- Side plate that lets a knee pad tilt to suit the shin, on a standing aid. One stands on each side of a fixed bracket.
- Datum: the pad's pivot, a level M8 bolt in the bracket. A second M8 bolt lies 26 mm straight below it.
- The pad must tilt 15° each way, then stop firmly.
- The pad's back frame has two flat straps, 26 mm high, centred 50 mm above and below the pivot. Their front faces are 22 mm behind it, and this plate joins both.
- The bracket's foot lies 95 mm below the pivot; keep clear of it.
- A knee pushes forward with 400 N, at worst 100 mm above or below the pivot, shared by two plates.
- Indoors. Volume: 1,200 a year.

The second bolt is already there, so it can serve as the stop: a curved slot round it limits the tilt, with no extra part.

The slot lies on a 26 mm radius and is 8.4 mm wide. Its length allows for the bolt's play, so the pad stops at 15°. At the stop, a knee 100 mm off the pivot loads the lower bolt with 400 × 100 / 26 = 1,540 N, and the pivot with 1,940 N, or 970 N a plate. On a 4 mm plate and an 8 mm bolt that is 30 MPa, so S235 is enough.

The rear edge is straight, 22 mm behind the pivot, and runs from 64 mm below to 68 above, so it meets both straps over their full height. The front edge leaves about 5 mm of steel beside the slot. The lower end stays at least 27 mm above the bracket's foot, even at full tilt.

The plate is laser-cut. The 8.2 mm pivot hole is reamed in line through both plates after welding, so the pad turns freely.

The model, in CadQuery:

```python
"""Knee fork. Origin at the pad's pivot; the slot below it limits the tilt."""

from math import cos, radians, sin

import cadquery as cq

KNEE_Z = 428
SLIDER_Y = (130, 268)
BARREL_D = 18
BARREL_PITCH = 26
KNEE_TILT = 15
BOLT_PLAY = 0.2
KNEE_PIVOT = (SLIDER_Y[1] + BARREL_D / 2, KNEE_Z)
BACK_Y = 302
STRAP = (112, 26, 3)
FORK_T = 4
FORK = [(BACK_Y - STRAP[2], 364), (BACK_Y - STRAP[2], 496, 4), (268, 496, 16), (260, 388, 20), (284, 364, 8)]


def outline(corners, about=(0, 0)):
    """A face through the corners, measured from about; a third figure rounds that corner."""
    points = [(c[0] - about[0], c[1] - about[1]) for c in corners]
    face = cq.Sketch().polygon(points + points[:1])
    for point, corner in zip(points, corners):
        if len(corner) > 2:
            face = face.vertices(cq.selectors.NearestToPointSelector((*point, 0))).fillet(corner[2]).reset()
    return face


SLOT_W = 8 + 2 * BOLT_PLAY


def arc_slot(radius, half, width):
    outer, inner = radius + width / 2, radius - width / 2
    x, y = sin(half), -cos(half)
    return (
        cq.Workplane("XY")
        .moveTo(-outer * x, outer * y)
        .threePointArc((0, -outer), (outer * x, outer * y))
        .tangentArcPoint((inner * x, inner * y), relative=False)
        .threePointArc((0, -inner), (-inner * x, inner * y))
        .tangentArcPoint((-outer * x, outer * y), relative=False)
        .close()
    )


half = radians(KNEE_TILT) - BOLT_PLAY / BARREL_PITCH

result = (
    cq.Workplane("XY")
    .placeSketch(outline(FORK, KNEE_PIVOT))
    .extrude(FORK_T)
    .cut(cq.Workplane("XY").circle((8 + BOLT_PLAY) / 2).extrude(FORK_T))
    .cut(arc_slot(BARREL_PITCH, half, SLOT_W).extrude(FORK_T))
)
```
